Design the outer skin of a generator controller's front: what the operator presses, sees the lamps through and reads the display through. It must keep out dust and water jets (IP65), and a gloved finger should need no more than 10 N.

It lies in a recess of 176 x 128 mm with 4 mm corner chamfers, which steps round a 96 x 15 mm frame centred at (0, 62) from the recess's centre. All corners of this outline are rounded to a 2 mm radius. An adhesive layer holds it except at the lamps and over these openings, in mm:
- 18.5 x 25 at x = 0, ±24.25, ±48.5, y = -38.75
- 16 x 19 at (-24.25, -12.4)
- 16 x 16 at (48.5, 16) and (48.5, 37.5)
- 72 x 47 at (0, 27), the display

Stems of 3.5 mm stand 0.25 above the adhesive and travel 0.25: five at y = -42.5, one at (-24.25, -9.4), two central in the square openings. Lamps: the five x at y = -29.3, (-24.25, -19.3), (-48.5, -19.3), (-51.7, 16), (-51.7, 37.5). Yearly need: 20,000.

IP65 is simplest with no holes at all, so this is one unbroken sheet of clear polyester, 0.254 mm thick. It is formed hot, then trimmed to the recess with 0.3 mm of play.

The stems stand 0.25 mm above the film's back. Keys embossed 0.5 mm high clear them by 0.25 mm, and with the switch's travel the stroke is 0.5 mm.

The five main keys are 18.5 x 17.5 mm, large enough for a glove. They rise in two steps: a 0.3 mm pad, then a 15 mm disc up to 0.5 mm, which leads the finger to the stem. The small keys rise 0.5 mm in one step, 13 x 13 mm and 13 x 10 mm, inside their openings so that free film is left round them to flex. All key flanks slope, as forming a film needs.

Each lamp has a blister 4.5 mm across and 0.5 mm high. The film over the display stays flat.

CAD program (FreeCAD, mm):

```python
"""Overlay. One unbroken film seals keys, lamps and window."""

import math

import FreeCAD as App
import Part
from FreeCAD import Vector

FLANGE_W = 192
FLANGE_L = 144
RIM_W = 8
RIM_CORNER = 4
RIM_R = 2
NAME_Y = 62
NAME_FRAME = (96, 15)
FILM_T = 0.254
FILM_PLAY = 0.3
KEY_RISE, PAD_RISE, KEY_SLOPE, KEY_R = 0.5, 0.3, 35, 2
KEY_PITCH, KEY_Y, KEY_W, KEY_L, KEY_DISC, SIDE_KEY_W, SIDE_YS = 24.25, -42.5, 18.5, 17.5, 15, 13, (37.5, 16)
MODE_KEYS = {name: ((k - 2) * KEY_PITCH, KEY_Y, KEY_W, KEY_L) for k, name in enumerate(("stop", "auto", "manual", "test", "start"))}
SMALL_KEYS = {"breaker": (-KEY_PITCH, -9.4, SIDE_KEY_W, 10),
              "mute": (2 * KEY_PITCH, SIDE_YS[1], SIDE_KEY_W, SIDE_KEY_W),
              "scroll": (2 * KEY_PITCH, SIDE_YS[0], SIDE_KEY_W, SIDE_KEY_W)}
MODE_LAMP_Y, LINE_LAMP_Y, ALARM_LAMP_X = -29.3, -19.3, -51.7
LAMPS = ([(x, MODE_LAMP_Y) for x, *_ in MODE_KEYS.values()] + [(-k * KEY_PITCH, LINE_LAMP_Y) for k in (2, 1)]
         + [(ALARM_LAMP_X, y) for y in SIDE_YS])
BLISTER_D = 4.5
BLISTER_H = 0.5

Z_AXIS = Vector(0, 0, 1)


def face_outline(inset=0):
    """The sunken face inside the rim, which steps round the name strip's frame."""
    x, y = FLANGE_W / 2 - RIM_W, FLANGE_L / 2 - RIM_W
    name_x, name_y = NAME_FRAME[0] / 2, NAME_Y - NAME_FRAME[1] / 2
    half = [(x - RIM_CORNER, -y), (x, RIM_CORNER - y), (x, y - RIM_CORNER), (x - RIM_CORNER, y),
            (name_x, y), (name_x, name_y)]
    points = [Vector(px, py, 0) for px, py in half + [(-px, py) for px, py in reversed(half)]]
    arcs = []
    for k, corner in enumerate(points):
        back = (points[k - 1] - corner).normalize()
        ahead = (points[(k + 1) % len(points)] - corner).normalize()
        half_angle = back.getAngle(ahead) / 2
        setback = RIM_R / math.tan(half_angle)
        middle = (back + ahead).normalize() * (RIM_R / math.sin(half_angle) - RIM_R)
        arcs.append((corner + back * setback, corner + middle, corner + ahead * setback))
    edges = []
    for k, arc in enumerate(arcs):
        edges.append(Part.Arc(*arc).toShape())
        edges.append(Part.LineSegment(arc[2], arcs[(k + 1) % len(arcs)][0]).toShape())
    face = Part.Face(Part.Wire(edges))
    return face.makeOffset2D(-inset) if inset else face


def sloped_key(x, y, width, length, rise):
    """A key with rounded corners, whose sides lean in by KEY_SLOPE."""
    lean = rise * math.tan(math.radians(KEY_SLOPE))
    dx, dy = width / 2 - KEY_R, length / 2 - KEY_R
    parts = []
    # two crossed bars carry the flat sides
    for along, across, angle in ((dx, dy + KEY_R, 0), (dy, dx + KEY_R, 90)):
        profile = Part.makePolygon([
            Vector(-along, -across, 0),
            Vector(-along, across, 0),
            Vector(-along, across - lean, rise),
            Vector(-along, lean - across, rise),
            Vector(-along, -across, 0),
        ])
        bar = Part.Face(profile).extrude(Vector(2 * along, 0, 0))
        parts.append(bar.rotated(Vector(0, 0, 0), Z_AXIS, angle))
    # quarter cones fill the corners
    for px, py, angle in ((dx, dy, 0), (-dx, dy, 90), (-dx, -dy, 180), (dx, -dy, 270)):
        corner = Part.makeCone(KEY_R, KEY_R - lean, rise, Vector(0, 0, 0), Z_AXIS, 90)
        parts.append(corner.rotated(Vector(0, 0, 0), Z_AXIS, angle).translated(Vector(px, py, 0)))
    key = parts[0].multiFuse(parts[1:]).removeSplitter()
    return key.translated(Vector(x, y, 0))


def film_relief():
    """What is embossed: a blister over each lamp, square keys with a round centre, and plain small keys."""
    dome_r = (BLISTER_D ** 2 / 4 + BLISTER_H ** 2) / (2 * BLISTER_H)
    base_angle = math.degrees(math.asin((dome_r - BLISTER_H) / dome_r))
    parts = [Part.makeSphere(dome_r, Vector(x, y, BLISTER_H - dome_r), Z_AXIS, base_angle, 90, 360)
             for x, y in LAMPS]
    for keys, rise in ((MODE_KEYS, PAD_RISE), (SMALL_KEYS, KEY_RISE)):
        for x, y, width, length in keys.values():
            parts.append(sloped_key(x, y, width, length, rise))
    disc_h = KEY_RISE - PAD_RISE
    disc_top_r = KEY_DISC / 2 - disc_h * math.tan(math.radians(KEY_SLOPE))
    for x, y, *_ in MODE_KEYS.values():
        parts.append(Part.makeCone(KEY_DISC / 2, disc_top_r, disc_h, Vector(x, y, PAD_RISE), Z_AXIS))
    return parts[0].multiFuse(parts[1:]).removeSplitter()


relief = film_relief()
overlay = (
    face_outline(FILM_PLAY)
    .extrude(Vector(0, 0, FILM_T))
    .fuse(relief.translated(Vector(0, 0, FILM_T)))
    .cut(relief)
    .removeSplitter()
)

result = overlay
Part.show(result)
```
